- Bottom of the shell of an upright -20 °C laboratory freezer. It stands on four castors and carries the lower door hinge.
- Datum, in mm: x from the centre plane to the hinge side, y back from the front, z up from the underside.
- Side panels: inner faces 709.2 apart, front flanges 628 apart; shell 775 deep.
- Front: a magnetic door gasket seats at z 31; a plastic strip snaps on the top edge at z 42.
- Castors: centred at x ±318, y 82 and 693, M6 bolts on a 48 square.
- Hinge: M6 bolts at (335, 15), (310, 30), (285, 15).
- Tapped plates, 75 x 111 x 6.35, lie inside over each castor.
- Back panel: 4 mm fixings at x 0 and ±240, z 13.
- On an uneven floor two opposite castors carry 128 kg each.
- Insulating foam above; outside wiped with detergent and 70% ethanol.
- 3,000 a year.

The front must attract magnets and the floor must take 128 x 9.81 = 1,256 N at a castor, so this is a tray of 1.9 mm DC01 steel. It is laser-cut and folded.

The side flanges stand 22 mm high against the side panels and are spot-welded to them. A castor's centre is only 35 mm from the flange, so its load soon reaches the side wall.

The front flange is 42 mm high and 627 mm wide, which leaves 0.5 mm at each end between the side panels' flanges. A fold strays by some 0.2 mm, in the tray and in the panels alike, so the two can take up 0.4 mm; with a gap of only 0.1 mm the flanges could foul. Beside it the floor starts 3.8 mm back, to clear those flanges. They are only 0.91 mm thick, so a slot 2.9 mm wide and 41 mm long stays open at each front corner, and one up to 3.8 mm wide at each rear corner; the liquid foam would run out there. The front slots and the gaps at the front flange's ends are closed from inside with seam sealant, after powder-coating, once the tapped plates are in and before anything else is. It is wiped flush in front, where the door gasket crosses the gaps. The back panel forms part of the rear slots' far side, so these are closed from below with aluminium foil tape, lapped up over the panel's lower edge, once the panel is riveted on and before foaming.

Castor and hinge bolts pass through 6.6 mm holes into the tapped plates. M6 has a pitch of 1 mm, so the tray itself would give less than two turns of thread.

The rear flange is 30 mm high, with three 4.3 mm holes for the back panel's rivets. The shell is powder-coated after welding.

The model, in build123d, leaves out the sealant and the tape:

```python
"""Base."""

from functools import cache
from build123d import *

T = 0.91
T_TRAY = 1.9
T_PLATE = 6.35
M6_CLEAR = 6.6
RIVET_HOLE = 4.3
W = 711
D = 775
BOTTOM, TOP = 63, 1638
IN_W = 610
IN_H = 1473
FRAME = 9  # from the chamber wall to the steel front flange
FLANGE, REAR_FLANGE = 22, 30
CASTOR_X = 318
CASTOR_Y = 82
CASTOR_PITCH = 48
LOWER_HOLES = [(335, 15), (310, 30), (285, 15)]
DOWN = Rot(180, 0, 0)
FRONT = Rot(90, 0, 0)
REAR = Rot(0, 0, 180) * FRONT
TURNED = Rot(0, 0, 180)


def spots(way, xs, ys, zs):
    return [Pos(x, y, z) * way for x in xs for y in ys for z in zs]


def both(size):
    return -size, size


BASE = Pos(0, 0, BOTTOM)
FRONT_CASTORS = spots(Rot(0, 0, 90), both(CASTOR_X), [CASTOR_Y], [BOTTOM])
REAR_CASTORS = [Pos(-CASTOR_X, D - CASTOR_Y, BOTTOM) * TURNED, Pos(CASTOR_X, D - CASTOR_Y, BOTTOM)]
TRAY_RIVETS = spots(REAR, (-240, 0, 240), [D + T], (BOTTOM + 13, TOP - 13))
CASTOR_BOLTS = [c * p for c in FRONT_CASTORS + REAR_CASTORS for p in spots(DOWN, both(CASTOR_PITCH / 2), both(CASTOR_PITCH / 2), [-2.5])]
LOWER_BOLTS = [Pos(x, y, BOTTOM - T_PLATE) * DOWN for x, y in LOWER_HOLES]


def folded(plane, points, t, start, end, radius=None):
    """Sheet whose middle runs through points, from start to end along the plane's normal."""
    with BuildPart() as sheet:
        with BuildSketch(plane.offset(start)):
            with BuildLine():
                FilletPolyline(*points, radius=(radius or t) + t / 2)
            trace(line_width=t)
        extrude(amount=end - start)
    return sheet.part


def mirrored(points):
    """A profile that is symmetric about its second axis, from one half."""
    return [(-a, b) for a, b in reversed(points)] + points


def pierce(home, places, d, depth=34):
    """Holes at places of the product, in the piece that stands at home."""
    with Locations(*[home.inverse() * place for place in places]):
        Cylinder(d / 2, depth, mode=Mode.SUBTRACT)


def tray():  # the slots at its corners are sealed before foaming
    t, lip = T_TRAY, (TOP - BOTTOM - IN_H) / 2 - FRAME
    x, mouth = W / 2 - T - t / 2, IN_W / 2 + FRAME - 0.5  # room for stray folds between the side panels' flanges
    with BuildPart() as pan:
        add(folded(Plane.XZ, mirrored([(x, t / 2), (x, FLANGE)]), t, 2 * t - D, -2 * t))
        add(folded(Plane.YZ, [(t / 2, lip), (t / 2, t / 2), (D - t / 2, t / 2), (D - t / 2, REAR_FLANGE)], t, *both(mouth)))
    return pan.part


@cache
def make_base():
    with BuildPart() as base:
        add(tray())
        pierce(BASE, CASTOR_BOLTS + LOWER_BOLTS, M6_CLEAR)
        pierce(BASE, TRAY_RIVETS, RIVET_HOLE)
    return base.part


result = make_base()
```
